- The outer half of a toy robot's left shoe. It houses a wheel drive and carries the leg.
- Datum: floor, drive axle and the shoe's mid-plane, where it meets the inner half.
- Two 22 mm wheels turn on the axle, 11 mm up; the outer one's face is 12.5 mm out.
- Toe roller: 8 mm across and 8 wide, on a pin 2 × 14, 48.4 mm ahead of the axle and 4 up.
- The drive's case has two 3 mm pegs that reach 15 mm out: 23.0 ahead and 16.5 up, and 39.8 ahead and 13.8 up.
- Ankle: a 4 mm peg of the leg points inwards and ends 13.2 mm out, 31 ahead and 23.3 up. It turns 10° each way.
- A link's eye ends 0.3 mm inside the mid-plane, 9 ahead and 27.3 up, coming down from the leg.
- The motor's two leads, 1 mm thick, come down beside the link, one on each side of the mid-plane.
- The inner half brings two tapping screws 2.3 × 8, which reach 6.2 mm past the mid-plane: 56.3 ahead and 7 up, and 15.5 behind and 13.5 up. Its lip stands 1 mm past the mid-plane, inside this half's edge.
- Loads: 67 N pull outwards or backwards. If the robot rears up, the heel must catch it within 5°.
- 100,000 a year.

Nearly everything here hangs on short posts, so I mould shell and seats as one, in tough ABS with 1.8 mm walls. The shell is 82 mm long. Blind seats take the roller's pin and the case's pegs, so the drive needs no screws of its own to the shoe.

The rounded instep would leave the ankle socket open above the peg. A boss of 6.8 mm brings its roof out to 15.7 mm, and covers the peg by 2.5. Pulled outwards, the socket's floor bears on the peg's end: 67 N on 12.6 mm² is 5.3 N/mm². A tower open at the top lets the link and the leads in, and a post at the mid-plane keeps its eye on the pin.

The sole stands 1.5 mm off the floor. A skid under the heel comes down to 1 mm, 17 mm behind the axle, and so catches the robot at 3.4°. Bosses at toe and heel take the screws from the inner side, where they are hard to see.

CAD program (CadQuery, mm):

```python
"""Shoe outer left. The origin is on the floor at the mid-plane, 16 mm ahead of the drive axle; the toe points to -y, outwards is +x and up is +z."""

import math
import cadquery as cq

WALL = 1.8
SKIN_DRAFT, DRAFT, CORE_DRAFT = 1.5, 1, 0.8  # degrees
SHUT_OFF = 3  # degrees, where a core passes through an opening and shuts on the cavity
CORNER_R, ROOT_R = WALL / 2, 0.5  # inside corners of walls; roots of posts and ribs
LIP, LIP_INSET, LAP_PLAY = 1, 0.95, 0.1  # lapped seams
PAST, FAR = 1.3, 40  # how far rooms run past a seam, and cutters past a skin
SECTIONS = 20  # sections in a loft
FIT = 0.1  # play a side between mouldings
PILOT, BOSS = 1.84, 4.6
SEAM_PILOT = 7.5
HIP = (-15, 77.5)
ANKLE = (-15, 23)
STRIDE_POSED = 6
END_PLAY, RUNNING = 0.3, 0.25  # of pivots: along them and across them
ANKLE_PEG_D = 4
ANKLE_PEG_X = 13.2
LINK_OFFSET = (22, 4)  # from hip and ankle to the link's pivots
LINK_EYE_D = 6.4
SOLE_Z, SHOE_WIDEST_Z = 1.5, 8
SHOE = [(y, 2 * SHOE_WIDEST_Z - top, top, width, fullness) for y, top, width, fullness in (
    (-45.4, 11, 3.5, 2.2), (-45.1, 15, 9.5, 2.3), (-40.5, 21.5, 16.5, 2.4), (-32, 25.4, 20.6, 2.5), (-20, 27.8, 21.2, 2.9), (-5, 28.5, 20.8, 3),
    (12, 27.8, 21, 3), (24, 25, 21.5, 2.9), (32.5, 21, 18, 2.7), (36.2, 15, 11, 2.4), (36.5, 11, 3.5, 2.2))]
WELTS, WELT_Z, WELT_H = ((-50, -41.5), (-37, -22), (-15, 6), (13, 27), (31.5, 40)), 4.8, 0.4
TOWER_Y, TOWER_Z, TOWER_X, TOWER_SLOT = (-8.5, 13), 35.5, 10.5, (1.5, 29.5, 33.5)
SHOE_SCREWS = ((-40.3, 7), (31.5, 13.5))
ANKLE_BOSS_D, ANKLE_BOSS_X = 6.8, 15.7  # closes the socket over the leg's peg
ROLLER_Y, ROLLER_D, ROLLER_W = -32.4, 8, 8
SKID_Y, SKID_Z, SKID_D, SKID_X = (31, 33), 3.6, 5.2, 5  # under the heel, 1 off the floor: it keeps the robot from rearing
MODULE = 0.5
WORM_WHEEL_TEETH = 24
PINION_TEETH = 10
OUTPUT_TEETH = 30
WORM_PITCH_D = 5
WORM_AT = 8
TYRE_D = 22
WHEEL_X = (8.5, 12.5)
AXLE = (16, TYRE_D / 2)
PIN_D = 2
PIN_L = 14
GEAR_DROP, MOTOR_TILT = 6, 9  # degrees: the compound gear lies below the axle, the motor dips to the toe
MESH_CLOSER = 0.08
CASE_PEGS, CASE_PEG_D, CASE_PEG_X = (-4, -21), 3, (11.6, 15)


def blend(a, b, t):
    return tuple(u + (v - u) * t for u, v in zip(a, b))


def evenly(points, count, gap=math.dist):
    """So many points at even steps along a run of points."""
    run = [0]
    for a, b in zip(points, points[1:]):
        run.append(run[-1] + gap(a, b))
    spots, i = [points[0]], 0
    for k in range(1, count - 1):
        s = run[-1] * k / (count - 1)
        while run[i + 1] <= s:
            i += 1
        spots.append(blend(points[i], points[i + 1], (s - run[i]) / (run[i + 1] - run[i])))
    return [*spots, points[-1]]


def faired(rows):
    """Close rows on the fair curves that a table's rows span."""
    for _ in range(6):
        rows = [rows[0], *(blend(a, b, t) for a, b in zip(rows, rows[1:]) for t in (0.25, 0.75)), rows[-1]]
    return rows


def sections(inset):
    """The shoe's sections (station, from, to, depth, fullness), all set in by inset."""
    fine = faired(SHOE)
    chosen = evenly(fine, SECTIONS, lambda a, b: math.hypot(b[0] - a[0], max(abs(v - u) for u, v in zip(a[1:4], b[1:4]))))
    if not inset:
        return chosen
    toe, heel, pick = SHOE[0][0], SHOE[-1][0], min if inset > 0 else max
    moved = []
    for row in chosen:
        station = row[0] + 1.05 * max(inset, 0.9 * inset) * (toe + heel - 2 * row[0]) / (heel - toe)
        near = [(r, math.copysign(math.sqrt(inset**2 - (r[0] - station) ** 2), inset)) for r in fine if abs(r[0] - station) < abs(inset)]
        moved.append((station, -pick(-r[1] - w for r, w in near), pick(r[2] - w for r, w in near), pick(r[3] - w for r, w in near), row[4]))
    return moved


def arch(start, end, depth, fullness, past, lean):
    """Points round half a section. Fullness 2 is an ellipse and 4 nearly square; both flanks lean in by that slope."""
    middle, width = (start + end) / 2, (end - start) / 2
    turns = [(math.cos(k * math.pi / 300), math.sin(k * math.pi / 300) if k % 300 else 0) for k in range(301)]
    rise = [(c, depth * s ** (2 / fullness)) for c, s in turns]
    fine = [(middle + (width - lean * h) * math.copysign(abs(c) ** (2 / fullness), c), h) for c, h in rise]
    return evenly([(end + lean * past, -past), *fine, (start - lean * past, -past)] if past else fine, 15)


def last(inset=0, past=0):
    """The half of the sculpted shoe on one side of its seam, set in by inset and run on past the seam. Its flanks and ends lean in by the drafts."""
    middle, reach = (SHOE[0][0] + SHOE[-1][0]) / 2, (SHOE[-1][0] - SHOE[0][0]) / 2
    lean, end_lean = math.tan(math.radians(SKIN_DRAFT)), math.tan(math.radians(DRAFT))
    wires = []
    for station, *shape in sections(inset):
        tilt = end_lean * (middle - station) / reach
        points = [cq.Vector(h, station + tilt * h, z) for z, h in arch(*shape, past, lean)]
        step = (points[1] - points[0]).Length
        ends = [cq.Vector(up, tilt * up, -lean) * step for up in (1, -1)]
        curve = cq.Edge.makeSpline(points, tangents=ends, parameters=list(range(15)), scale=False)
        wires.append(cq.Wire.assembleEdges([curve, cq.Edge.makeLine(points[-1], points[0])]))
    return cq.Workplane(obj=cq.Solid.makeLoft(wires))


def prism(y0, y1, z0, z1, start, end, radius=0, grow=0, draft=DRAFT):
    """An oblong drawn from one height above the mid-plane to another, narrowing by the draft on its way."""
    less = abs(end - start) * math.tan(math.radians(draft))
    ends = []
    for x, by in ((start, grow), (end, grow - less)):
        outline = cq.Sketch().rect(y1 - y0 + 2 * by, z1 - z0 + 2 * by)
        if radius:
            outline = outline.vertices().fillet(radius)
        ends.append(outline.moved(cq.Location(cq.Vector(0, 0, x))))
    return cq.Workplane("YZ", origin=(0, (y0 + y1) / 2, (z0 + z1) / 2)).placeSketch(*ends).loft(ruled=True)


def post(at, start, end, diameter, draft=CORE_DRAFT):
    """A round post or core pin of that diameter at its start, narrowing by the draft on its way."""
    length = abs(end - start)
    end_r = diameter / 2 - length * math.tan(math.radians(draft))
    return cq.Solid.makeCone(diameter / 2, end_r, length, cq.Vector(start, *at), cq.Vector(end - start, 0, 0))


def turned(point, about, angle):
    a, b, c, s = point[0] - about[0], point[1] - about[1], math.cos(math.radians(angle)), math.sin(math.radians(angle))
    return about[0] + a * c - b * s, about[1] + a * s + b * c


def polar(about, radius, angle):
    return turned((about[0] + radius, about[1]), about, angle)


def lining(room):
    """A room's sculpted face."""
    return max(room.faces("%BSPLINE").vals(), key=lambda face: face.Area())


def roots(room):
    """The edges at which posts, rings and ribs stand on a room's sculpted face."""
    return [edge for wire in lining(room).innerWires() for edge in wire.Edges()]


def rebate():
    """The shoe's seam face, drawn along the pull: the rebate of a lapped seam."""
    seam = last(LIP_INSET - LAP_PLAY).faces("<X").val().outerWire()
    return cq.Workplane(obj=cq.Solid.extrudeLinear(seam.translate(cq.Vector(-LIP, 0, 0)), [], cq.Vector(2 * LIP + LAP_PLAY, 0, 0)))


LEG_L = HIP[1] - ANKLE[1]
ANKLE_RISE = LEG_L * (1 - math.cos(math.radians(STRIDE_POSED)))
SHOE_ANKLE = (ANKLE[0], ANKLE[1] + ANKLE_RISE)
SHOE_LINK = (SHOE_ANKLE[0] + LINK_OFFSET[0], SHOE_ANKLE[1] + LINK_OFFSET[1])
GEAR_AT = polar(AXLE, MODULE * (PINION_TEETH + OUTPUT_TEETH) / 2 - MESH_CLOSER, 180 + GEAR_DROP)
WORM_DISTANCE = (MODULE * WORM_WHEEL_TEETH + WORM_PITCH_D) / 2
ROLLER_AT = ROLLER_Y, ROLLER_D / 2


def along_motor(along):
    """y and z of a place so far along the motor's shaft from the can's face."""
    return turned((GEAR_AT[0] + along - WORM_AT, GEAR_AT[1] + WORM_DISTANCE), GEAR_AT, MOTOR_TILT)


def below_sole(rise):
    return prism(-2 * FAR, 2 * FAR, -FAR, SOLE_Z + rise, -2, FAR, draft=-DRAFT)


def shoe_skin():
    skin = last().union(prism(*TOWER_Y, FAR / 2, TOWER_Z, 0, TOWER_X, 2))
    welt = last(-WELT_H)
    for span in WELTS:
        skin = skin.union(welt.intersect(prism(*span, 0, WELT_Z, -2, FAR)))
    skin = skin.union(cq.Workplane(obj=post(SHOE_ANKLE, ANKLE_BOSS_X, ANKLE_BOSS_X / 2, ANKLE_BOSS_D, -DRAFT)))
    skin = skin.cut(below_sole(0))
    skin = skin.cut(cq.Workplane(obj=post(SHOE_ANKLE, ANKLE_PEG_X - END_PLAY, FAR, ANKLE_PEG_D + RUNNING, -0.6)))
    skid_l, end_d = SKID_Y[1] - SKID_Y[0], SKID_D - 2 * SKID_X * math.tan(math.radians(DRAFT))
    skid = (
        cq.Workplane("YZ", origin=(0, sum(SKID_Y) / 2, SKID_Z))
        .slot2D(skid_l + SKID_D, SKID_D)
        .workplane(offset=SKID_X)
        .slot2D(skid_l + end_d, end_d)
        .loft(ruled=True)
    )
    return skin.union(skid)


def shoe_room():
    start, pegs = -(PAST + 0.1), [along_motor(s) for s in CASE_PEGS]
    room = last(WALL, PAST).cut(below_sole(WALL))
    room = (
        room.newObject([lining(room)])
        .edges()
        .filter(lambda e: e.positionAt(0.5).x > LIP + 2 * LAP_PLAY and 0 <= e.positionAt(0.5).z <= WELT_Z)
        .fillet(CORNER_R)  # along the sole
    )
    room = room.union(rebate().cut(below_sole(WALL)))
    room = room.union(prism(TOWER_Y[0] + WALL, TOWER_Y[1] - WALL, FAR / 2 - 1, TOWER_Z + 1, start, TOWER_X - WALL, 0, FIT, SHUT_OFF))
    room = room.union(prism(TOWER_Y[1] - WALL - 1, TOWER_Y[1] + 0.5, *TOWER_SLOT[1:], start - 0.1, TOWER_SLOT[0], 0, FIT, SHUT_OFF))
    windows = ((GEAR_AT[0] - 6.5, AXLE[0] + 9, WHEEL_X[1] + 0.8), (ROLLER_Y - ROLLER_D / 2 - 0.5, ROLLER_Y + ROLLER_D / 2 + 0.5, ROLLER_W / 2 + END_PLAY))
    for a, b, width in windows:
        room = room.union(prism(a, b, SOLE_Z - 1, SOLE_Z + WALL + 1.3, start, width, 0, 0.3, SHUT_OFF))
    seats = [
        (ROLLER_AT, ROLLER_W / 2 + END_PLAY, PIN_D + 2.4),
        (SHOE_ANKLE, ANKLE_PEG_X - END_PLAY - 1.4, ANKLE_PEG_D + 3.2),
        *((at, CASE_PEG_X[0], CASE_PEG_D + 2.8) for at in pegs),
        (SHOE_LINK, 0, LINK_EYE_D - 1.4),
    ]
    room = room.cut(cq.Workplane().add([post(at, x, FAR, d, -0.6) for at, x, d in seats]))
    bosses = [post(at, 0, FAR, BOSS, -CORE_DRAFT) for at in SHOE_SCREWS]
    room = room.cut(cq.Workplane().add(bosses))
    room = room.newObject(roots(room)).fillet(ROOT_R)
    sockets = [post(at, CASE_PEG_X[0] - 0.2, CASE_PEG_X[1] + 1, CASE_PEG_D + FIT, 0.6) for at in pegs]
    room = room.union(cq.Workplane().add(sockets))
    roller_pin = cq.Workplane("YZ", origin=(ROLLER_W / 2, *ROLLER_AT)).circle((PIN_D + FIT / 2) / 2).extrude(PIN_L / 2 + FIT - ROLLER_W / 2)
    room = room.union(roller_pin)
    pilots = [post(at, -0.2, SEAM_PILOT, PILOT, 0.6) for at in SHOE_SCREWS]
    return room.union(cq.Workplane().add(pilots))


def make_shoe_outer_left():
    return shoe_skin().cut(shoe_room())


result = make_shoe_outer_left()
```
